In a disc clamp, ten fixed discs are screwed to the casting at their rims, with turning discs between them. Spacers at the rim set the distance. Each clamp takes eleven, and each table has two clamps, so 6,600 are needed a year.

From the shaft's axis:

- The casting's bore is 150 mm.
- Eight M5 screws stand on a 70 mm radius, in pairs 4.5 degrees either side of 40, 140, 220 and 320 degrees. Each pulls 9 kN.
- Turning discs are 130 mm across and 0.5 mm thick, stacked on the hub with 0.6 mm spacers of their own, starting 0.05 mm higher than the stack at the rim. They need 0.05 mm free on both sides when the clamp is open.
- Between the screw pairs, each fixed disc has a thin strap up to 140 mm in diameter. It bends along the axis and must not be pinched.
- The pack is stacked by hand, in oil.

The gap sets the thickness: 0.5 mm of disc plus twice 0.05 mm makes 0.6 mm. The spacer is laser cut from hardened strip of that thickness, which stays flat and doesn't settle under the screws. The burr is brushed off, since it would add to the gap.

Errors in thickness add up. Below the last turning disc lie nine discs and nine spacers on the hub, and as many at the rim. If the rim's spacers are only 0.01 mm thicker than the hub's, which strip tolerances allow, the rim stands 0.09 mm higher there and the 0.05 mm gap is gone. So both kinds of spacer are cut from one coil and both kinds of disc from another that measures at least 0.1 mm less, and the two stacks of nine discs and nine spacers, pressed flat, are matched to within 0.01 mm before assembly. The designers of the discs and of the hub's spacers are asked for the same. The 0.05 mm step between the hub's face and the clamp plate under the rim's stack counts too, since an error there shifts every turning disc. The clamp plate's designer is asked to have it measured once the hub is screwed to its shaft, and the plate ground to within 0.005 mm, taking up half the difference between the stacks. No turning disc is then more than 0.005 + 0.005 = 0.01 mm out of place.

That leaves 0.04 mm on the tighter side, not the 0.05 mm needed. With spacers of 0.6 mm at both hub and rim, a 0.5 mm disc has 0.1 mm free in all, with nothing over for errors. The lead engineer has to choose: accept 0.04 mm, or have both kinds of spacer 0.62 mm thick and the step 0.06 mm. The discs' coil must then measure at least 0.12 mm less than the spacers'. The top fixed disc also rises by 10 x 0.02 = 0.2 mm, so every piston's face has to be turned back by as much.

The pack's height counts as well. The piston that squeezes it rests 0.1 mm above the top fixed disc, and 0.01 mm more in each of the ten layers below closes that. The piston's designer is asked to have its face turned back where a measured pack is too high, so that the 0.1 mm stays.

Only the four places under the screw pairs have to carry load. Each is a lug 21 mm wide that reaches in to 66.4 mm radius, which leaves 1.4 mm to the turning discs.

Four loose shims would do the same job, but with eleven layers that means 44 small pieces in each clamp. A thin outer ring, 142 to 149 mm in diameter, joins the lugs into one piece. It fits the 150 mm bore with 0.5 mm all round, so the bore roughly centres it, and it clears the bending straps by 1 mm. Two 5.5 mm holes in each lug take the M5 screws.

CAD program (CadQuery, mm):

```python
"""Stator spacer."""

import math
import cadquery as cq


def polar(r, angles):
    return [(r * math.cos(math.radians(a)), r * math.sin(math.radians(a))) for a in angles]


SPACER = 0.6  # from one coil with the hub's spacers; the two stacks are matched to within 0.01
STATOR_DISC = (149, 110)
STRAP_D = 140
LUGS, LUG = (40, 140, 220, 320), (66.4, 21)  # their angles; inner radius and width
STATOR_HOLES = polar(STRAP_D / 2, [a + b for a in LUGS for b in (-4.5, 4.5)])
STATOR_HOLE_D = 5.5

# the opening, with the lugs left standing into it
opening = cq.Workplane("XY").circle((STRAP_D + 2) / 2).extrude(SPACER)
lug = cq.Workplane("XY", origin=(LUG[0], 0, 0)).box(20, LUG[1], SPACER, centered=(False, True, False))
for a in LUGS:
    opening = opening.cut(lug.rotate((0, 0, 0), (0, 0, 1), a))

holes = cq.Workplane("XY").pushPoints(STATOR_HOLES).circle(STATOR_HOLE_D / 2).extrude(SPACER)

spacer = (
    cq.Workplane("XY")
    .circle(STATOR_DISC[0] / 2)
    .extrude(SPACER)
    .cut(opening)
    .cut(holes)
)

result = spacer
```
